- Turns a toy quadcopter's rotor shaft and passes the rotor's lift to a bush above it.
- Datum: shaft axis, heights from the floor.
- Pinion: 9 teeth, module 0.4, 20 degrees, shifted +0.35 module, 12.6 mm away, from z = 36 to 38.5. Ratio is 6 to 1.
- Shaft: 1.96 mm, with a 2 mm knurl from z = 35.7 to 38.2 above a 3 mm head. The gear comes down from the shaft's top and rests on the head.
- Brass bush: 4 mm across, underside at z = 38.6. Leave about 0.15 mm of play.
- Burst torque 12 mN m, lift 0.45 N, up to 7,000 rpm.
- It must be light: the motors speed up and slow down all the time to steer.
- 400,000 a year.

The ratio asks for 54 teeth. Their profile is shifted inward by 0.35 module to match the pinion, and thinned by 0.08 mm for backlash. The tips are 22 mm across. At 12 mN m a tooth carries 12 / 10.8 = 1.1 N, about 7 MPa at its root, so a 1.5 mm face in moulded acetal is ample.

The face lies from z = 36.55 to 38.05, well inside the pinion's length, so the gear can float without leaving mesh.

To save weight, the web is only 0.9 mm thick and has six holes of 4.8 mm, which remove about two fifths of it.

The bore is 1.97 mm. It slides freely down the 1.96 mm shaft and bites only on the knurl. The hub's foot is widened to 4.8 mm where it sits on the head. Its upper end, 3.8 mm across, stops at 38.45 mm and rubs on the bush under lift.

The model, in CadQuery:

```python
"""Main gear. Its hub sits on the shaft's head, and takes the lift against the lower bush"""

import math
import cadquery as cq

WALL = 0.9
POD_BOTTOM = 34
DECK = 38.6  # underside of the bush
MODULE = 0.4
GEAR_TEETH = 54
SHIFT = 0.35
BACKLASH = 0.08
PRESSURE = 20
GRIP = 0.03
GEAR_Z, GEAR_WIDE, GEAR_RIM, GEAR_HUB, GEAR_FOOT, GEAR_HOLES, GEAR_HOLE = 36.55, 1.5, 18.6, 3.8, 4.8, 6, 4.8
SHAFT_D = 2
SHAFT_HEAD_HIGH = 0.6
SHAFT_DROP = 0.2
SHAFT_Z = POD_BOTTOM + WALL + SHAFT_DROP
GEAR_SEAT, GEAR_BORE = SHAFT_Z + SHAFT_HEAD_HIGH, SHAFT_D - GRIP
END_PLAY = 0.15


def polar(r, angle):
    return r * math.cos(math.radians(angle)), r * math.sin(math.radians(angle))


def gear_outline(plane, teeth, shift, thinner):
    """Involute teeth, the first on +x, with slightly shortened tips."""
    angle, pitch = math.radians(PRESSURE), MODULE * teeth / 2
    base, root, tip = pitch * math.cos(angle), pitch - MODULE * (1.25 - shift), pitch + MODULE * (0.9 + shift)

    def half(r):
        a = math.acos(min(base / r, 1))
        return math.degrees((MODULE * (math.pi / 2 + 2 * shift * math.tan(angle)) - thinner) / (2 * pitch) + math.tan(angle) - angle - math.tan(a) + a)

    radii, step = (root, (root + tip) / 2, tip), 360 / teeth
    outline = plane.moveTo(*polar(root, half(root) - step))
    for k in range(teeth):
        rising, falling = ([polar(r, k * step + way * half(r)) for r in radii] for way in (-1, 1))
        outline = (
            outline.lineTo(*rising[0])
            .threePointArc(rising[1], rising[2])
            .lineTo(*falling[2])
            .threePointArc(falling[1], falling[0])
        )
    return outline.close()


rim = (
    gear_outline(cq.Workplane("XY", origin=(0, 0, GEAR_Z)), GEAR_TEETH, -SHIFT, BACKLASH)
    .extrude(GEAR_WIDE)
    .cut(cq.Workplane("XY", origin=(0, 0, GEAR_Z)).circle(GEAR_RIM / 2).extrude(GEAR_WIDE))
)
web = (
    cq.Workplane("XY", origin=(0, 0, GEAR_Z + (GEAR_WIDE - WALL) / 2))
    .circle(GEAR_RIM / 2)
    .polarArray((GEAR_RIM + GEAR_HUB) / 4 + 0.3, 0, 360, GEAR_HOLES)
    .circle(GEAR_HOLE / 2)
    .extrude(WALL)
)
seat = cq.Workplane("XY", origin=(0, 0, GEAR_SEAT))
hub = seat.circle(GEAR_HUB / 2).extrude(DECK - END_PLAY - GEAR_SEAT)
foot = cq.Workplane("XY", origin=(0, 0, GEAR_SEAT)).circle(GEAR_FOOT / 2).extrude(GEAR_Z + GEAR_WIDE / 2 - GEAR_SEAT)
bore = cq.Workplane("XY", origin=(0, 0, GEAR_SEAT)).circle(GEAR_BORE / 2).extrude(DECK - GEAR_SEAT)

gear = rim.union(web).union(hub).union(foot).cut(bore)
gear = gear.faces("<Z").edges(cq.selectors.RadiusNthSelector(0)).chamfer(0.2)

result = gear
```
